Background: the fixed rail of a telescopic robot arm. It is clamped near the arm's pivot, and the next stage slides along it.

Requirements, with X from the rail's foot:
- A root block lies on one face from X 2 to 102 and is held by three M3 screws at X 9, 63 and 96.
- The moving stage has two cheeks 15.5 mm apart. From each a tongue 2.9 mm thick reaches in to 4.5 mm from the rail's axis. This guide travels between X 25 and 304.
- A fixed guide, 30 mm deep, caps the far end. Two M3 bolts cross the rail at X 349 and 362.
- The next rail's face passes 8.5 mm from this rail's axis.
- Bending where it leaves the root: 9 N m at full reach, up to 31 N m if the pivot stalls.
- Low mass, dry indoor use, one piece.

The tongues and the root's screws both want grooves, and a stock 15 mm slotted profile in 6063-T6 has them on every face. It only needs sawing and two cross holes.

The side slots are 3.4 mm wide, which leaves the 2.9 mm tongues a quarter of a millimetre on each side. They are 4 mm deep, so the tongues' tips stay 1 mm off the bottom. The root's screws go into M3 nuts in another slot, so the most heavily bent stretch has no holes.

The section modulus is about 385 mm³: 23 MPa at 9 N m and 80 MPa at a stall, both well below yield. At 370 mm the rail ends 8 mm beyond the last bolt and fills the fixed guide. Both cross holes are 3.4 mm and lie at the end, where bending is small.

CAD program (FreeCAD, mm):

```python
"""First rail."""

import FreeCAD as App
import Part
from FreeCAD import Vector

CLEAR = {3: 3.4, 4: 4.5}
PROFILE, SLOT, SLOT_LIP, SLOT_ROOM, SLOT_FLOOR, PROFILE_BORE = 15, 3.4, 1.1, 5.7, 3.5, 3.3  # 1515 profile for M3 nuts, its slots
HALF = PROFILE / 2
FIRST_S = (-40, 330)  # foot and top of the rail
TOP_GUIDE_BOLTS = (-8, -21)


def profile_corners():
    a, b, lip = SLOT / 2, SLOT_ROOM / 2, HALF - SLOT_LIP
    half = [(a, HALF), (a, lip), (b, lip), (b, SLOT_FLOOR + 0.45), (b - 0.45, SLOT_FLOOR)]
    face = [(HALF, HALF - 0.6), (HALF - 0.6, HALF), *half, *[(-x, y) for x, y in half[::-1]]]
    return [(x * c - y * s, x * s + y * c) for c, s in ((1, 0), (0, 1), (-1, 0), (0, -1)) for x, y in face]


FIRST_LEN = FIRST_S[1] - FIRST_S[0]
FIRST_HOLES = [FIRST_LEN + x for x in TOP_GUIDE_BOLTS]
length = FIRST_LEN
cross_holes = FIRST_HOLES

points = [Vector(0, y, z) for y, z in profile_corners()]
profile = Part.Face(Part.makePolygon(points + points[:1]))
rail = profile.extrude(Vector(length, 0, 0))
rail = rail.cut(Part.makeCylinder(PROFILE_BORE / 2, length, Vector(0, 0, 0), Vector(1, 0, 0)))

# The cross holes are as wide as the slots, so they only cut the core between the slot floors
reach = SLOT_FLOOR + 1
for x in cross_holes:
    rail = rail.cut(Part.makeCylinder(CLEAR[3] / 2, 2 * reach, Vector(x, -reach, 0), Vector(0, 1, 0)))

result = rail
Part.show(result)
```
